This rail bridges the two long axes of a flat XY gantry and guides its tool carriage. We need 300 a year.

Heights count from the underside, widths from the middle.
- The carriage is 100 mm long and needs 650 mm of travel between the end covers. Its liners, bored 10.2 mm, run at ±20 mm, 29.5 mm high, and are open in their lower inner quarter.
- Outside the tracks' centres the bearing blocks reach down to 22 mm. Between the tracks, 20 mm wide belt clamps reach down to 23.5 mm.
- The 16 mm belt returns inside the rail, 9.5 to 12.2 mm high.
- The rail lies on two carriages 676 mm apart, held from both sides by M4 slot nuts of 12 x 8 x 3.2 mm, 8 mm high.
- Each end cover has two M6 screws on the track axes and two 4 mm pegs at ±10 mm, 4 mm high.
- The long axes' rails are sawn from the same section. The user's frame holds them from below, by nuts in a standard slot 5.

The load is 150 N at mid-span, with under 0.5 mm of bending. Dusty air, no grease.

Tracks, belt way and slots all run the full length, so one hollow extrusion in 6063-T6, sawn to 750 mm and anodised, makes them together. 750 mm is the travel plus the carriage.

The tracks are 10 mm, which leaves 0.2 mm in the liners. Each stands on a neck from its lower inner side, where the liner is open. The shoulders end at 20.5 mm and the web at 22 mm, 1.5 mm below the blocks and the clamps.

The section is 40 mm wide at the foot and has about 58,000 mm⁴, so it bends by 150 × 676³/(48 × 70,000 × 58,000) = 0.24 mm.

The belt's chamber starts at 8 mm and leaves 1.5 mm under the belt. The side slots open 5.2 mm, with 8.4 x 3.8 mm behind the lips for the nuts, which slide in from the end. Each track has a 5 mm bore, tapped M6 for 16 mm at both ends, and two 4.2 mm ports take the pegs.

The model, in CadQuery:

```python
"""Y rail: x across, y up from the underside, z along from the middle."""

from math import hypot
import cadquery as cq

Y_RAIL = 750
RAIL_W, SHOULDER_H, WEB_H = 40, 20.5, 22
TRACK_D, TRACK_X, TRACK_H = 10, 20, 29.5
NECK_IN, NECK_OUT = 14, 18.7
SLOT_H, SLOT_W, SLOT_LIP = 8, 5.2, 1.8          # T-slots for size 5 slot nuts
SIDE_ROOM = (8.4, 3.8)                          # behind the lips; these nuts slide in from the end
BASE_ROOM = (11.5, 4.55)                        # the standard slot 5, into which the user's nuts swivel from below
GROOVE_H, GROOVE_W, GROOVE_D = 14.5, 1.6, 0.8
CHAMBER = [(12.6, 8), (12.6, 14), (17.5, 14), (17.5, 18.5), (13, 18.5), (11.5, 19.8)]   # half of the belt's return way
PORT_X, PORT_H, PORT_D = 10, 4, 4.2             # take the pegs of an end cover
RAIL_TAP_DEPTH = 16                             # M6 in the bores of the tracks
CORE = {3: 2.5, 4: 3.3, 5: 4.2, 6: 5}           # tap drills
SIDES = (-1, 1)

length = Y_RAIL
tracks = [(s * TRACK_X, TRACK_H) for s in SIDES]
ports = [(s * PORT_X, PORT_H) for s in SIDES]


def t_slot(width, depth):
    """A T-slot along z, with its mouth at the origin and its room towards +y."""
    room = (
        cq.Workplane("XY", origin=(0, SLOT_LIP + depth / 2, 0))
        .box(width, depth, length)
        .edges("|Z").fillet(0.5)
    )
    return room.union(cq.Workplane("XY").box(SLOT_W, 2 * SLOT_LIP + 1, length))


def is_outer_corner(edge):
    c = edge.Center()
    return abs(c.x) > RAIL_W / 2 - 0.01 and c.y < WEB_H or abs(c.y) < 0.01


def is_inner_corner(edge):
    c = edge.Center()
    return any(hypot(abs(c.x) - x, c.y - y) < 0.01 for x, y in [*CHAMBER, (NECK_IN, WEB_H)])


# one half, then its mirror image
part = (
    cq.Workplane("XY", origin=(0, 0, -length / 2))
    .polyline([(0, 0), (RAIL_W / 2, 0), (RAIL_W / 2, SHOULDER_H), (NECK_OUT, SHOULDER_H), (NECK_OUT, TRACK_H),
               (TRACK_X - TRACK_D / 2 + 0.3, TRACK_H), (NECK_IN, WEB_H), (0, WEB_H)])
    .close()
    .extrude(length)
    .moveTo(TRACK_X, TRACK_H).circle(TRACK_D / 2).extrude(length)
    .polyline([(0, CHAMBER[0][1]), *CHAMBER, (0, CHAMBER[-1][1])]).close().cutBlind(length)
    .moveTo(RAIL_W / 2, GROOVE_H).rect(2 * GROOVE_D, GROOVE_W).cutBlind(length)
    .mirror("YZ", union=True)
)

part = part.cut(t_slot(*BASE_ROOM))
for s in SIDES:
    part = part.cut(
        t_slot(*SIDE_ROOM)
        .rotate((0, 0, 0), (0, 0, 1), s * 90)
        .translate((s * RAIL_W / 2, SLOT_H, 0))
    )

part = part.edges("|Z").filter(is_outer_corner).fillet(0.4)
part = part.edges("|Z").filter(is_inner_corner).fillet(0.8)

# bores of the tracks, and ports
part = part.cut(
    cq.Workplane("XY", origin=(0, 0, -length / 2))
    .pushPoints(tracks).circle(CORE[6] / 2)
    .extrude(length)
)
part = part.cut(
    cq.Workplane("XY", origin=(0, 0, -length / 2))
    .pushPoints(ports).circle(PORT_D / 2)
    .extrude(length)
)
for s in SIDES:
    part = part.cut(
        cq.Workplane("XY", origin=(0, 0, s * length / 2))
        .pushPoints(tracks).circle(6 / 2)
        .extrude(-s * RAIL_TAP_DEPTH)
    )

result = part
```
